The flight controller of our rescue drone measures acceleration, so it must be kept from rotor vibration. It rides on four rubber mounts; design the piece between controller and mounts.

Take the centre of the mount pattern as origin. The mounts are 8 mm across, with M3 threads facing up at x = ±27, y = ±35. The controller is a plain box, 44 mm in x, 62 mm in y and 16 mm high, 45 g, centred on the origin. It has no screw holes, only a flat underside. Cables plug into its side at +x and must not be pulled on by the mounting. The room is 72 mm in x and 84 mm in y, since the whole unit comes out through a hatch.

The space is normally dry. We need 100 a year, one for each craft.

The plate has to act as one stiff body with the controller, so that only the rubber moves. I laser-cut it from 1 mm 5052-H32 and tumble the edges smooth. It weighs about 12 g, so it adds little to the 45 g box.

The outline is 65 x 81 mm with 5 mm corners. That puts 5.5 mm of metal outside each mount's centre, enough to cover the whole 8 mm rubber face, and it fits the room. Four 3.4 mm holes take the mounts' screws, which lie outside the box, so a driver reaches them with the controller in place.

A box without screw holes has to be stuck down, with double-sided foam tape. The plate has a 22 x 44 mm slot in its middle. Round it about 1,860 mm² remains under the controller for the tape, ample for 45 g.

CAD program (OpenSCAD, mm):

```openscad
// Pilot plate.

$fn = 96;

SIDES = [1, -1];  // both ways from the centre, in x and in y
DAMPER_PITCH = [54, 70];
PILOT_PLATE_T = 1;
CLEAR_M3 = 3.4;

eps = 0.01;

module corners(dx, dy) {
    for (i = SIDES, j = SIDES)
        translate([i * dx / 2, j * dy / 2])
            children();
}

module rectangle_rounded(dx, dy, r) {
    offset(r)
        square([dx - 2 * r, dy - 2 * r], center = true);
}

// Slot along y, length over its round ends
module slot_overall(length, width) {
    hull()
        for (j = SIDES)
            translate([0, j * (length - width) / 2])
                circle(d = width);
}

module plate() {
    difference() {
        linear_extrude(PILOT_PLATE_T)
            rectangle_rounded(DAMPER_PITCH[0] + 11, DAMPER_PITCH[1] + 11, 5);
        translate([0, 0, -eps])
            linear_extrude(PILOT_PLATE_T + 2 * eps) {
                slot_overall(44, 22);
                corners(DAMPER_PITCH[0], DAMPER_PITCH[1])
                    circle(d = CLEAR_M3);
            }
    }
}

plate();
```
